In a folding drone propeller, two blades turn on M3 screws that stand up from a hub. This part holds the upper ends of those screws, so that they don't bend under the blades' pull.

Datum: the rotor's axis, on top of the hub's pillar.

- The pillar's flat top is 18.6 mm long on x and 6.6 mm wide. Two M3 screws pass through it at x ±6 mm and clamp this part down.
- The pivot screws are at y ±11.5 mm. Each stands in a steel bush, 5 mm across, that ends level with the pillar.
- Blade eyes, 15 mm across, swing just beneath.
- Each blade pulls outward with an estimated 670 N at full speed; half comes here.
- It spins at 6,500 rpm, in rain, and must not upset the balance.
- Make 18,000 a year.

The part takes 335 N at each pivot screw, in its own plane, so a flat plate is enough. At the hole, a width of 12.5 mm less 3.2 mm leaves 9.3 × 2 = 18.6 mm²: 18 MPa. The screw bears on the hole's edge with 335 / (3 × 2) = 56 MPa. Both are modest for 5052-H32, and 2 mm is thick enough.

The outline is a lozenge, rounded 5.5 mm about each pivot, 34 mm long and 23.5 mm wide. It covers pillar and bushes, and it is symmetrical about both axes, so it balances and fits either way round.

All four holes are 3.2 mm. The pivot screws clamp the strap onto the steel bushes, not onto the blades, which stay free to swing.

A die pierces the holes and then blanks the outline. Tumbling takes off the burrs, and anodising keeps out the rain.

The model, in build123d:

```python
"""Propeller strap."""

from build123d import *

CUT = Mode.SUBTRACT
M3_CLEAR = 3.2
PIVOT_R = 11.5
HUB_SCREW_R = 6
STRAP_T = 2
HUB_CORNERS, HUB_ROUND = (12.5, 23), 5.5  # of the lozenge


def hub_outline(z):
    """Blade pivots on y, screws into the motor on x."""
    with BuildSketch(Plane.XY.offset(z)) as sketch:
        Polygon((HUB_CORNERS[0], 0), (0, HUB_CORNERS[1]), (-HUB_CORNERS[0], 0), (0, -HUB_CORNERS[1]), align=None)
        fillet(sketch.vertices(), HUB_ROUND)
    return sketch.sketch


with BuildPart() as strap:
    with BuildSketch():
        add(hub_outline(0))
        with GridLocations(2 * HUB_SCREW_R, 0, 2, 1):
            Circle(M3_CLEAR / 2, mode=CUT)
        with GridLocations(0, 2 * PIVOT_R, 1, 2):
            Circle(M3_CLEAR / 2, mode=CUT)
    extrude(amount=STRAP_T)

result = strap.part
```
